- The first segment of a robot's finger, between knuckle and middle segment. Each joint curls from 0 to 70° toward the palm, and must stop at straight.
- Datum: the first joint's pin; the second pin is 33 further out. Both pins are 3 mm thick and 14 long.
- Knuckle: a fork with a slot of 6.2. Its prongs reach 7.3 past the pin, square on the back and rounded to radius 6.8 on the palm's side.
- Next segment: a tongue 5.6 wide and 13 across on the second pin. Its body begins 7.3 beyond.
- Two tendons run on to the fingertip: a 0.6 braid on the palm's side, pulled with up to 50 N, and a 0.4 nylon line on the back. Both lie 4.2 from the middle between joints.
- Neighbouring fingers stand 18 apart.
- 16 a year. Tendons are renewed in place.

This segment sits between a fork and a tongue, so it gets a tongue at one end and a fork at the other. I print it in PA12 powder, which forms the long tendon bores without drilling.

The tongue is 5.6 mm wide in the 6.2 mm slot, so it swings free. The body's square shoulder meets the knuckle's square prongs on the back, and that is the stop at straight. On the palm's side the fork is rounded, so the joint can curl.

The tongue's rim is grooved for both tendons. The groove is deeper for the braid (radius 3.8) than for the line on the back (5.7).

Bores of 2 mm lead both tendons straight through, wide enough to thread a new one from the fingertip.

The pin holes are 3.04 mm in the prongs, dressed by hand after printing, and 3.25 mm in the tongue, which turns on the pin. The pin slides in the prongs too, so a drop of adhesive in one of them must keep it from walking out. At 15 × 14 mm the body leaves 3 mm to the next finger.

CAD program (FreeCAD, mm):

```python
"""Finger root."""

import math

import FreeCAD as App
import Part
from FreeCAD import Vector

BOTH = (-1, 1)
PHALANX = {"Finger root": 33}
FINGER_W = 15
FINGER_T = 14
KNUCKLE_R, KNUCKLE_SLOT, KNUCKLE_TONGUE, KNUCKLE_GAP = 6.5, 6.2, 5.6, 7.3
TENDON_R = 4.2
TENDON_BORE = 2
PIN_D = 3
EXTENSOR = 0.4
EXTENSOR_R = 5.9


def block(x, y, z):
    """A block between limits."""
    (x0, x1), (y0, y1), (z0, z1) = sorted(x), sorted(y), sorted(z)
    return Part.makeBox(x1 - x0, y1 - y0, z1 - z0, Vector(x0, y0, z0))


def span(width, middle=0):
    return middle - width / 2, middle + width / 2


def barrel(d, a, b):
    """A round from a to b."""
    axis = Vector(*b) - Vector(*a)
    return Part.makeCylinder(d / 2, axis.Length, Vector(*a), axis)


def rounded(x, y, r, z=0):
    """A rounded rectangle's rim at height z, for lofts."""
    (x0, x1), (y0, y1) = x, y
    m = r * (1 - math.sqrt(0.5))

    def line(a, b):
        return Part.LineSegment(Vector(*a, z), Vector(*b, z)).toShape()

    def arc(a, b, c):
        return Part.Arc(Vector(*a, z), Vector(*b, z), Vector(*c, z)).toShape()

    return Part.Wire([
        line((x0 + r, y0), (x1 - r, y0)),
        arc((x1 - r, y0), (x1 - m, y0 + m), (x1, y0 + r)),
        line((x1, y0 + r), (x1, y1 - r)),
        arc((x1, y1 - r), (x1 - m, y1 - m), (x1 - r, y1)),
        line((x1 - r, y1), (x0 + r, y1)),
        arc((x0 + r, y1), (x0 + m, y1 - m), (x0, y1 - r)),
        line((x0, y1 - r), (x0, y0 + r)),
        arc((x0, y0 + r), (x0 + m, y0 + m), (x0 + r, y0)),
    ])


def finger_body(rows):
    """Rows (z, share of the full section)."""
    rims = [rounded(span(FINGER_T * f), span(FINGER_W * f), 5.2 * f, z) for z, f in rows]
    return Part.makeLoft(rims, True, False, False, 8)


def fork(part, at):
    """Rounds the prongs at a knuckle on the palm's side, and cuts their slot and the pin's hole. Their square backs stop the joint at straight."""
    corner = block((-10, 0), (-8.5, 8.5), (-10, 0)).cut(barrel(2 * KNUCKLE_R + 0.6, (0, -9, 0), (0, 9, 0)))
    slot = block(span(20), span(KNUCKLE_SLOT), (-10, KNUCKLE_GAP))
    pin = barrel(PIN_D + 0.04, (0, -8.5, 0), (0, 8.5, 0))
    for tool in (corner, slot, pin):
        part = part.cut(tool.translated(at))
    return part


def tongue(part):
    """The grooved disc at the origin. The line on the back wraps it as the joint curls; the braid passes it in a deeper groove."""
    half, front, back, groove = KNUCKLE_TONGUE / 2, TENDON_R - 0.4, EXTENSOR_R - EXTENSOR / 2, span(1.6)
    low, high = groove
    part = part.fuse(block(span(2 * KNUCKLE_R - 2), span(KNUCKLE_TONGUE), (0, -KNUCKLE_GAP - 1)))
    part = part.fuse(barrel(2 * KNUCKLE_R, (0, -half, 0), (0, half, 0))).removeSplitter()

    disc = barrel(FINGER_T, (0, low, 0), (0, high, 0))
    part = part.cut(disc.cut(barrel(2 * back, (0, low, 0), (0, high, 0))))
    ring = disc.cut(barrel(2 * front, (0, low, 0), (0, high, 0)))
    part = part.cut(ring.common(block((-FINGER_T, 0), span(4), (-FINGER_T, FINGER_T))))

    part = part.cut(block((-TENDON_R, -FINGER_T), groove, (0, -KNUCKLE_GAP)))  # on both sides it runs on to the bores
    corners = [(back, -1), (FINGER_T, -1), (FINGER_T, -KNUCKLE_GAP), (TENDON_R, -KNUCKLE_GAP), (back, -1)]
    face = Part.Face(Part.makePolygon([Vector(x, low, z) for x, z in corners]))
    part = part.cut(face.extrude(Vector(0, high - low, 0)))
    return part.cut(barrel(PIN_D + 0.25, (0, -half, 0), (0, half, 0)))


def tendon_way(side, d, z0, z1):
    """The flexor's bore on the palm's side (-1), or the extensor's on the back (1)."""
    return barrel(d, (side * (TENDON_R + 0.1), 0, z0), (side * (TENDON_R + 0.1), 0, z1))


def phalanx(length):
    part = finger_body([(-KNUCKLE_GAP, 1), (-length / 2, 0.94), (-length, 1), (-length - KNUCKLE_GAP, 1)])
    part = tongue(part)
    part = fork(part, Vector(0, 0, -length))
    for side in BOTH:
        part = part.cut(tendon_way(side, TENDON_BORE, -5, -length))
    return part.removeSplitter()


result = phalanx(PHALANX["Finger root"])
Part.show(result)
```
